A robot's camera head turns endlessly on a fixed upright post. Design that post. Heights are from its seat in the base.

- Base: seat 70 mm across; four M5 screws from below on a 54 mm circle.
- Shaft seal: runs on 40 mm, from 11 to 18 mm up.
- Two bearings, 35 x 55 x 10 mm, with lower faces at 22 and 44 mm, a spacer between them, clamped by an M35 x 1.5 nut from 54 to 62 mm.
- Worm wheel: bore 30 mm, from 63 to 85 mm, held from turning by a low key 6 x 4 x 16 mm; a set screw opposite the key bears at 69 mm.
- A slip ring 22 mm across hangs inside from the top, and its cable's 18.5 mm plug must pass right through.
- Load: 110 N of weight; 10 N m at the wheel.
- Outdoors; 200 a year.

Everything stacks on one axis, so the spindle is turned in one chucking, with the seal and bearing seats ground afterwards. Stainless 303 machines well and gives the seal a track that won't rust in the yard.

The 22 mm slip ring sets the bore at 23 mm, which also passes the plug. Outside, the diameters step down from 40 to 35 to 30 mm, so every piece goes on from above; the two bearings need a light press, as their seat is ground to k5. The nut clamps both inner rings against the 40 mm step. An 8 mm flange takes the M5 threads.

The tight spot is the wheel's seat. Its wall is 3.5 mm thick, and the keyway takes 2.5 of that, leaving 1 mm. At 10 N m the key pushes with 10/0.015 = 670 N, about 30 MPa on the keyway's side. Steel stands that; I wouldn't trust aluminium this thin. The set screw's flat is only 1 mm deep.

The part in CadQuery (millimetres):

```python
"""Pan spindle."""

import math
import cadquery as cq

THIN = 2
SPINDLE_Z = 627
SPINDLE_CIRCLE = 54
SPINDLE_FLANGE, SPINDLE_THREAD = 70, (35, 1.5, 56.5, 63)  # M35 x 1.5, and its ends
HEAD_Z0 = 672
HEAD_FLOOR = 10
FLOOR_Z = HEAD_Z0 + THIN + HEAD_FLOOR
WHEEL_FACE = 10
WHEEL_HUB = 12
WHEEL_BORE = 30
WHEEL_FLAT = (14, 8)
WORM_Z = 23
WHEEL_Z = WORM_Z - WHEEL_FACE / 2 - WHEEL_HUB
LOW_KEY = (6, 16, 4)
LOW_KEY_DEPTH = 2.5


def broken(profile):
    """(diameter, z) points of a turned profile, in which a third number is a chamfer."""
    points = []
    for k, (d, z, *edge) in enumerate(profile):
        if not edge:
            points.append((d, z))
            continue
        for other in (profile[k - 1], profile[(k + 1) % len(profile)]):
            run = math.hypot((other[0] - d) / 2, other[1] - z)
            points.append((d + (other[0] - d) * edge[0] / run, z + (other[1] - z) * edge[0] / run))
    return points


def make_key(plane, width, length, high=None):
    """DIN 6885 A, square unless it is a low one; it lies along the plane's x."""
    return cq.Workplane(plane).slot2D(length, width).extrude(high or width)


SPINDLE_SEATS = (40, 35.01)  # ground: the seal, and k5 for 6907
SPINDLE = [(23, 0), (SPINDLE_FLANGE - 0.06, 0, 0.6), (SPINDLE_FLANGE - 0.06, 8, 0.5), (SPINDLE_SEATS[0], 8), (SPINDLE_SEATS[0], 22, 0.8), (SPINDLE_SEATS[1], 22), (SPINDLE_SEATS[1], 53.5),
           (32.6, 53.5), (32.6, 56.5), (35, SPINDLE_THREAD[2]), (35, SPINDLE_THREAD[3], 1), (WHEEL_BORE - 0.02, SPINDLE_THREAD[3]), (WHEEL_BORE - 0.02, 84.5, 0.6), (23, 84.5, 0.5)]
WHEEL_BASE = FLOOR_Z + WHEEL_Z - SPINDLE_Z
WHEEL_KEY = cq.Plane(
    origin=(0, WHEEL_BORE / 2 - LOW_KEY_DEPTH, WHEEL_BASE + (WHEEL_HUB + WHEEL_FACE) / 2),
    xDir=(0, 0, 1),
    normal=(0, 1, 0),
)


def wheel_flat():
    """What is milled off the shaft under the wheel's set screw."""
    high, wide = WHEEL_FLAT
    return (
        cq.Workplane("XY")
        .box(WHEEL_BORE, 4, wide, centered=(True, False, False))
        .translate((0, -high - 4, WHEEL_BASE + (WHEEL_HUB - wide) / 2))
    )


flange_holes = (
    cq.Workplane("XY")
    .polarArray(SPINDLE_CIRCLE / 2, 45, 360, 4)
    .circle(5 / 2)
    .extrude(8)
)

result = (
    cq.Workplane("XZ")
    .polyline([(d / 2, z) for d, z in broken(SPINDLE)])
    .close()
    .revolve(360, (0, 0, 0), (0, 1, 0))
    .cut(flange_holes)
    .cut(wheel_flat())
    .cut(make_key(WHEEL_KEY, *LOW_KEY))
)
```
